Design the link that guides the hip of a small walking robot's leg. It swings through about 45 degrees, once a step, on a fixed ABS post of 4.4 mm diameter. Measured from that post's shoulder, a screw head closes the post at z = 6.5 mm.

The hip is 25 mm away. The leg's 4.6 mm bore lies there between z = 5.3 and 8.9, and must turn freely on whatever the link offers, with a 2 mm screw to keep it on. A child leaning on one end of the robot presses the link end to end with about 70 N, at the leg's height. Dust is likely and greasing rare; 80,000 a year.

The push comes in at the leg's height, well above the fixed shoulder, so the link is tilted as well as pressed. The bar therefore lies high, with its back at z = 2.7, close under the leg. A spacer behind it and a hub in front stretch the eye to 6.3 mm, nearly the whole post, to carry that tilt.

Acetal runs on ABS with little or no grease, and the link is moulded in one piece with the hip's 4.4 mm post. The bar is 5.6 x 2.5 mm with a rib 1.5 mm deep along its back. With 70 N acting 3.15 mm in front of the bar's middle, it sees about 38 MPa just beyond the rib's end.

The eye has 0.2 mm of play across and 0.1 mm at each face. The hip's post ends at z = 9.0, just above the leg, so its screw can be tightened fully without clamping the joint.

The model, in CadQuery:

```python
"""Upper rocker. Its z = 0 is the bar's back, 2.7 mm above the fixed post's shoulder."""

import cadquery as cq

PLAY = 0.2
PILOT_2 = 1.6
UPPER_L = 25
POST_D = 4.4
EYE_OUT = 7.4
LINK_T = 2.5
LINK_W = 5.6
FLOAT, HUB, LINK_RIB = 0.1, 1.2, 2.2  # at each face of an eye; how far its hub stands out; the rockers' ribs
LOWER_Z = 6.8  # the spacer's back; the heights here count from a plane 6.7 below the fixed post's shoulder
ROD_Z = LOWER_Z + LINK_T + FLOAT  # the bar's back
LEG_Z = ROD_Z + LINK_T + FLOAT
LEG_PANEL = 3.6
LEG_END = LEG_Z + LEG_PANEL + FLOAT  # where the hip's post ends


def post(low, high, d=POST_D):
    """A pivot post with draft and a lead-in; a screw or a screwed cap bottoms on its end and leaves the link free."""
    tip = d / 2 - (high - low) * 0.01
    return (
        cq.Workplane("XZ")
        .polyline([(0, low), (d / 2, low), (tip, high - 0.3), (tip - 0.3, high), (0, high)])
        .close()
        .revolve(360, (0, 0, 0), (0, 1, 0))
    )


def link(length, post_end, spacer):
    """A bar with an eye, and at its far end a post that carries the next link.

    spacer: a hub and a rib behind it, toward the frame.
    """
    eyes = cq.Workplane("XY").pushPoints([(0, 0), (length, 0)]).circle(EYE_OUT / 2).extrude(LINK_T)
    bar = (
        cq.Workplane("XY")
        .box(length, LINK_W, LINK_T, centered=(False, True, False))
        .union(eyes)
        .edges("|Z")
        .filter(lambda e: abs(e.Center().y) > 1)
        .fillet(2)
    )

    hub = cq.Workplane("XY", origin=(0, 0, -spacer)).circle(EYE_OUT / 2 - 0.2).extrude(spacer + LINK_T + HUB)
    rib = (
        cq.Workplane("XY", origin=((length - 3) / 2, 0, 0))
        .slot2D(length - 3 + LINK_RIB, LINK_RIB)
        .extrude(-1.5)
    )
    flute = (
        cq.Workplane("XY", origin=(length / 2, 0, LINK_T))
        .slot2D(length - EYE_OUT - 1.6, 2.2)
        .extrude(-0.5)
    )

    return (
        bar.cut(flute)
        .union(hub)
        .union(rib)
        .union(post(LINK_T, post_end).translate((length, 0, 0)))
        .copyWorkplane(cq.Workplane("XY", origin=(0, 0, post_end)))
        .pushPoints([(0, 0)])
        .hole(POST_D + PLAY)
        .copyWorkplane(cq.Workplane("XY", origin=(0, 0, post_end)))
        .pushPoints([(length, 0)])
        .hole(PILOT_2)
    )


result = link(UPPER_L, LEG_END - ROD_Z, spacer=ROD_Z - LOWER_Z)
```
